Design the fixed magnetic pole that closes the top of a solenoid valve's stem. Heights are from the upper end of the stem tube, up positive.

- Tube: stainless, bore 11.5, outside 15.8. The joint is permanent and holds 207 bar.
- Armature: when shut, 11.4 across up to a shoulder at -10, then a cone from 9.63 across to a flat top, 8.44 across, at -7.2. It must stop on the pole after 2.5 mm. A flat-faced gap pulls too weakly.
- A return spring, 4.4 outside, bears on the pole face.
- A 1.5 mm rod runs through the centre, sealed by an O-ring of 1.52 cord and a 1 mm back-up ring in a 4.1 bore.
- A guide enters from above: nose 4.02 across from +1.2 to +3.1, then 8 across, M9 x 0.75 from +10.6 to +20.6, then 9 across. Its head rests at +25.6.
- Coil bore 16. Its nut, M13 x 1, bears on the coil at +20.6 and pulls 2.3 kN. A 13 x 1.5 O-ring under the nut needs a shoulder at +20.1.

Yearly need: 10,000.

Flux and brazing settle the material: mild steel S235, turned from bar, annealed by the brazing furnace and zinc plated afterwards with the bores masked.

The lower end is a 7.2 mm spigot made to the tube's bore without play, because stainless grows away from it in the furnace. Pressure loads that lap with 2.15 kN and the coil nut with 2.3 kN more: at most 4.45 kN, about 18 MPa, far below the shear strength of a copper braze.

The pole face is a recess 2.5 mm deep with 12 degree sides, which brings iron closer to a coned armature than a flat face would. A 2 mm passage with a countersunk mouth lets the rod through.

From above, one stepped bore takes the guide: a 9.1 mm register, the M9 thread, an 8.25 mm hole that gives the tap room, and the 4.1 mm seal pocket with a lead-in. At the stud's relief, 11.7 over 9.1 mm, the nut's 2.3 kN makes 54 MPa. The outside also has a wide groove with a knurled floor and a narrow round one.

The model, in FreeCAD:

```python
"""Pole plug. Z = 0 is the spigot's lower end; the tube's upper end, the brief's zero, is at Z = 7.2."""

import math

import FreeCAD as App
import Part
from FreeCAD import Vector

EDGE = 0.3  # broken edges
NUT_D = 13
GUIDE_THREAD_D, GUIDE_PITCH = 9, 0.75  # M9 x 0.75; thread lock, 3 Nm on the guide's flats
STEM_D = 15.8
BAND_D, BAND_W, BAND_FLANK = 13.8, 1.7, 1  # wide groove
BAND_TEETH, BAND_TOOTH = 72, 0.15  # straight knurl on its floor
COVE_Z, COVE_R, COVE_DEPTH = 22.8, 1, 0.3  # narrow groove
STEM_TOP_Z = 27.3  # the pole plug's shoulder under the nut's stud
TUBE_BORE, SPIGOT_L = 11.5, 7.2  # annealed by brazing, the tube yields at 2.7 times the working pressure
POLE_L, STUD_RELIEF_D, STUD_RELIEF_W = 32.8, 11.7, 1.2
CONE_D, CONE_H, CONE_TAPER = 9.8, 2.5, 2 * math.tan(math.radians(12))
REGISTER_D, REGISTER_L = GUIDE_THREAD_D + 0.1, 7
GUIDE_HOLE_D, GUIDE_HOLE_L, GUIDE_TAP_L = GUIDE_THREAD_D - GUIDE_PITCH, 23, 17
GLAND_D, GLAND_L, ROD_PASSAGE_D, ROD_LEAD_D = 4.1, 4.5, 2, 3


def half_section(*corners):
    """A face to revolve about Z, from (diameter, height) corners."""
    points = [Vector(d / 2, 0, z) for d, z in corners]
    return Part.Face(Part.makePolygon(points + points[:1]))


band_top, thread_z = SPIGOT_L + BAND_W, STEM_TOP_Z + STUD_RELIEF_W
gland_z = POLE_L - GUIDE_HOLE_L
pole = half_section(  # the spigot has no play: the tube grows away from it in the furnace
    (CONE_D - CONE_H * CONE_TAPER, CONE_H), (CONE_D, 0), (TUBE_BORE - 2 * EDGE, 0), (TUBE_BORE, EDGE),
    (TUBE_BORE, SPIGOT_L), (BAND_D, SPIGOT_L), (BAND_D, band_top), (STEM_D, band_top + BAND_FLANK),
    (STEM_D, STEM_TOP_Z - EDGE), (STEM_D - 2 * EDGE, STEM_TOP_Z), (STUD_RELIEF_D, STEM_TOP_Z), (STUD_RELIEF_D, thread_z),
    (NUT_D, thread_z), (NUT_D, POLE_L - (NUT_D - STUD_RELIEF_D) / 2), (STUD_RELIEF_D, POLE_L),
    # down the bore
    (REGISTER_D, POLE_L), (REGISTER_D, POLE_L - REGISTER_L),
    (GUIDE_THREAD_D, POLE_L - REGISTER_L), (GUIDE_THREAD_D, POLE_L - GUIDE_TAP_L),
    (GUIDE_HOLE_D, POLE_L - GUIDE_TAP_L), (GUIDE_HOLE_D, gland_z),
    (GLAND_D + 2 * EDGE, gland_z), (GLAND_D, gland_z - EDGE), (GLAND_D, gland_z - GLAND_L),
    (ROD_PASSAGE_D, gland_z - GLAND_L), (ROD_PASSAGE_D, CONE_H + (ROD_LEAD_D - ROD_PASSAGE_D) / 2),
    (ROD_LEAD_D, CONE_H),
).revolve(Vector(0, 0, 0), Vector(0, 0, 1), 360)

band_r = BAND_D / 2
tooth = Part.Face(Part.makePolygon([
    Vector(band_r + BAND_TOOTH, 0, SPIGOT_L),
    Vector(band_r, BAND_TOOTH, SPIGOT_L),
    Vector(band_r - BAND_TOOTH, 0, SPIGOT_L),
    Vector(band_r, -BAND_TOOTH, SPIGOT_L),
    Vector(band_r + BAND_TOOTH, 0, SPIGOT_L),
])).extrude(Vector(0, 0, BAND_W))
pole = pole.cut([tooth.rotated(Vector(0, 0, 0), Vector(0, 0, 1), i * 360 / BAND_TEETH) for i in range(BAND_TEETH)])

pole = pole.cut(Part.makeTorus(STEM_D / 2 - COVE_DEPTH + COVE_R, COVE_R, Vector(0, 0, COVE_Z)))

result = pole
Part.show(result)
```
